Four motor arms, each 6 mm thick, meet in the middle of a small quadcopter under its main deck. This part closes the joint from below.

With x from the centre line and y rearward, M3 screws pass up through it at (±26.3, -47), (±25, -36), (±15.25, -30.75), (±15.25, -0.25), (±25, 5) and (±24, 14.7). Their heads bear on its underside, and the aircraft lands on them.

When a motor pulls up with 25 N, the inner end of its arm levers down on this part with about 250 N, close to the screw at x = ±15.25. Circuit boards above the joint, centred at y = -15.5, want air from below. Expect dust and wet grass. Quantity: 2,000 a year.

The arms need a flat face under them and twelve screws in fixed places, which a routed plate gives directly. I use 3 mm phenolic laminate with 3.2 mm holes.

The 250 N comes down next to a stack screw, so that screw's head carries most of it.

Material stays where the screws are. Lugs of 4.5 mm radius surround the outer eight. Between them the sides are hollowed to 38 mm across at the middle, and both ends are cut back by 20 mm arcs. Overall the plate is about 71 x 62 mm.

A 12 x 16 mm window at y = -15.5 lets air up to the boards. It leaves 13 mm of plate on each side at the narrowest place.

The part in FreeCAD (millimetres):

```python
"""Clamp plate."""

import math
import FreeCAD as App
import Part
from FreeCAD import Vector

PLATE_T = 3
M3_CLEAR = 3.2
FRONT_POST = (26.3, -47)
REAR_POST = (24, 14.7)
STACK_Y, STACK_PITCH = -15.5, 30.5  # standard 30.5 x 30.5 board stack
ARM_NUT_X, ARM_NUT_REACH = 25, 20.5
FRONT_NUT, REAR_NUT = (ARM_NUT_X, STACK_Y - ARM_NUT_REACH), (ARM_NUT_X, STACK_Y + ARM_NUT_REACH)
FRONT_STACK, REAR_STACK = (STACK_PITCH / 2, STACK_Y - STACK_PITCH / 2), (STACK_PITCH / 2, STACK_Y + STACK_PITCH / 2)
LUG_R = 4.5


def belt(*circles):
    """A face bounded by arcs and their common tangents: (x, y, radius) anticlockwise, the radius negative where the edge is hollow."""
    following = circles[1:] + circles[:1]
    runs = []
    for (x0, y0, r0), (x1, y1, r1) in zip(circles, following):
        heading = math.atan2(y1 - y0, x1 - x0) + math.asin((r0 - r1) / math.hypot(x1 - x0, y1 - y0))
        out = Vector(math.sin(heading), -math.cos(heading), 0)
        runs.append((Vector(x0, y0, 0) + out * r0, Vector(x1, y1, 0) + out * r1, out))
    edges = []
    for (start, end, out), (onward, _, onward_out), (x, y, r) in zip(runs, runs[1:] + runs[:1], following):
        middle = Vector(x, y, 0) + (out + onward_out).normalize() * r
        edges.append(Part.LineSegment(start, end).toShape())
        edges.append(Part.Arc(end, middle, onward).toShape())
    return Part.Face(Part.Wire(edges))


def mirrored(*half):
    """The outline whose right half, from nose to tail, is given."""
    return belt(*half, *[(-x, y, r) for x, y, r in reversed(half) if x])


def both_sides(*points):
    return [(side * x, y) for x, y in points for side in (-1, 1)]


outline = mirrored((0, -62, -20), (*FRONT_POST, LUG_R), (*FRONT_NUT, LUG_R), (36, STACK_Y, -17), (*REAR_NUT, LUG_R), (*REAR_POST, LUG_R), (0, 31, -20))
piece = outline.extrude(Vector(0, 0, PLATE_T))

# 12 x 16 window with 3 mm corners
window = mirrored((3, STACK_Y - 5, 3), (3, STACK_Y + 5, 3))
piece = piece.cut(window.extrude(Vector(0, 0, PLATE_T)))

holes = [
    Part.makeCylinder(M3_CLEAR / 2, PLATE_T + 2, Vector(x, y, -1))
    for x, y in both_sides(FRONT_POST, FRONT_NUT, FRONT_STACK, REAR_STACK, REAR_NUT, REAR_POST)
]
result = piece.cut(holes)
Part.show(result)
```
